- Pivot on which a robot's 0.9 kg head nods, 20° down and 25° up.
- Datum: the neck's midplane; positions along the axis in mm.
- Neck post: two nylon lugs, -20 to 0 and 10 to 20, with 6.1 mm holes.
- A gear fixed to the post sits from 3 to 9, bore 6.03.
- Head fork: a plain bush on each side, bore 6, from ±21 to ±27 including its flange. Outside the flanges is a 13 mm recess that ends at ±35. On the positive side the head's 7 mm cable loom crosses this recess, from 30.5 outward; it is tied to the fork only once the axle is in, and is freed and drawn aside to take the axle out.
- It goes in from one side after the head has been set on the neck, and must come out again for service.
- Load: 100 N down on the head's rear corner, which drives the nod onto its stop and puts up to about 700 N on one bush.
- Indoors, no grease; 5 a year.

Bushes, lugs and gear all take a plain 6 mm shaft, so the axle is bright bar used as drawn, in stainless 303. It won't rust in the dry bushes, and this grade cuts and taps well.

It is 55 mm long. The bushes' flanges are 54 mm apart, so a screw head at each end keeps the axle in with 1 mm of float and clamps nothing. The screws are M4 x 6 with button heads, set in medium threadlocker. Their heads are 2.2 mm high and reach 30.2 at the end of the float, 0.3 mm short of the loom; a cap head would rub on it. Both ends are tapped M4, 8 mm deep, and chamfered by 0.3 mm so that the axle finds its way through lugs, gear and bushes.

The thread hollows out the section at the lug's face, which is the weakest place. There 700 N on the middle of the bush, 4 mm out, gives 2,800 N mm. A 6 mm bar with a 4 mm hole has 17 mm³, so it sees about 165 MPa, below the 240 MPa or so at which this steel yields.

CAD program (FreeCAD, mm):

```python
"""Nod axle, along z from one end; the neck's midplane lies at z = 27.5."""

import FreeCAD as App
import Part
from FreeCAD import Vector

FIT = 0.3  # chamfer of both ends
TAP_DRILL, TAP_RUN_OUT = {3: 2.5, 4: 3.3, 5: 4.2, 6: 5}, 4  # a blind thread is drilled this much deeper
AXLE_D = 6
AXLE_L = 55
AXLE_TAP_L = 8


def rods(places, d, z0, z1):
    """A boss or a bore along the z of each place."""
    return [
        Part.makeCylinder(d / 2, abs(z1 - z0), point + axis * min(z0, z1), axis)
        for point, axis in places
    ]


d = AXLE_D
length = AXLE_L
thread = 4
tap_l = AXLE_TAP_L
edge = FIT

ends = [
    (Vector(0, 0, 0), Vector(0, 0, -1)),
    (Vector(0, 0, length), Vector(0, 0, 1)),
]
rod = Part.makeCylinder(d / 2, length)
rod = rod.makeChamfer(edge, [e for e in rod.Edges if isinstance(e.Curve, Part.Circle)])
for bore in rods(ends, thread, 0, -tap_l):
    rod = rod.cut(bore)
for bore in rods(ends, TAP_DRILL[thread], -tap_l, -tap_l - TAP_RUN_OUT):
    rod = rod.cut(bore)

result = rod
Part.show(result)
```
